A spin coater's servo motor stands upright in an opening of the drive plate, with its shaft down. This part carries the motor from below and lets it slide to tension the belt. Origin: motor axis at the drive plate's underside, +x away from the spindle.

- Motor: 80 mm square flange at z = 0, pilot 70 × 3 mm, four M6 screws from above on a 90 mm circle.
- Drive plate: 20 mm thick, opening 86 mm wide in y. M6 screws come down through slots at x = ±35, y = ±55.
- Travel: 10 mm toward the spindle, 4 mm away.
- Tensioning screw: M4, along x at z = -4, its tip at x = 60. It passes through a wall whose near face is at x = 78.
- Pulley: starts at z = -9. The belt's middle is at z = -27.
- Belt pull: up to 226 N.

Sixty are needed a year. All screws must be reachable from above or from the side.

Between drive plate and pulley there are 9 mm. An 8 mm plate fits with 1 mm to spare and gives the M6 screws 8 mm of thread. It is milled from 6061 and anodised.

The 70 mm bore takes the motor's pilot, so the shaft stands where the plate puts it. Four threads hold the motor. Four more, at ±35 and ±55 mm, clamp the plate up against the drive plate. It is 130 mm wide, so 22 mm on each side bear beyond the opening. The belt pulls 27 mm below that face, which tips the plate with 226 × 0.027 = 6.1 N m.

The plate reaches 53 mm toward the spindle but 72 mm the other way. At 53 mm the tensioning screw, whose tip is at 60, wouldn't reach it. At 72 it has 12 mm of thread. With the motor fully out it goes 16 mm deep, so the hole is tapped for 18 mm. The edge then still clears the wall by 2 mm.

The part in CadQuery (millimetres):

```python
"""Motor plate. It hangs under the drive plate, on four screws that are set from above.

Here z = 0 is the motor plate's own underside, 8 mm below the drive plate's."""

import math
import cadquery as cq

MOTOR_PLATE = 130
MOTOR_PLATE_T = 8
MOTOR_PLATE_LEFT = 53
MOTOR_PLATE_RIGHT = 72
JACK_THREAD_L = 18
G8, G4 = (9.73, 0.907), (13.157, 1.337)  # G1/8 and G1/4, ISO 228: diameter and pitch
PITCH = {3: 0.5, 4: 0.7, 5: 0.8, 6: 1, 8: 1.25, 10: 1.5}
TAP_DRILL = {3: 2.5, 4: 3.3, 5: 4.2, 6: 5, 8: 6.8, 10: 8.5, G8[0]: 8.8, G4[0]: 11.8}
DRILL_POINT = 140
MOTOR_BOLTS = 90
MOTOR_PILOT = 70


def point_of(drill):
    return drill / 2 / math.tan(math.radians(DRILL_POINT / 2))


def tapped(place, d, depth):
    """Blind thread along -x of the place, drilled three pitches deeper than it is tapped."""
    drill, floor = TAP_DRILL[d], depth + 3 * PITCH[d]
    return (
        cq.Workplane("XY", origin=place)
        .polyline([(0, 0), (0, d / 2), (-depth, d / 2), (-depth, drill / 2), (-floor, drill / 2), (-floor - point_of(drill), 0)])
        .close()
        .revolve(360, (0, 0, 0), (1, 0, 0))
    )


plate = (
    cq.Workplane("XY", origin=(-MOTOR_PLATE_LEFT, 0, 0))
    .box(MOTOR_PLATE_LEFT + MOTOR_PLATE_RIGHT, MOTOR_PLATE, MOTOR_PLATE_T, centered=(False, True, False))
    .edges("|Z")
    .fillet(8)
    .faces(">Z")
    .workplane(origin=(0, 0, 0))
    .hole(MOTOR_PILOT)
    .polarArray(MOTOR_BOLTS / 2, 45, 360, 4)
    .hole(6)  # tapped through
    .rarray(70, 110, 2, 2)
    .hole(6)  # tapped through
    .cut(tapped((MOTOR_PLATE_RIGHT, 0, MOTOR_PLATE_T / 2), 4, JACK_THREAD_L))
)

result = plate
```
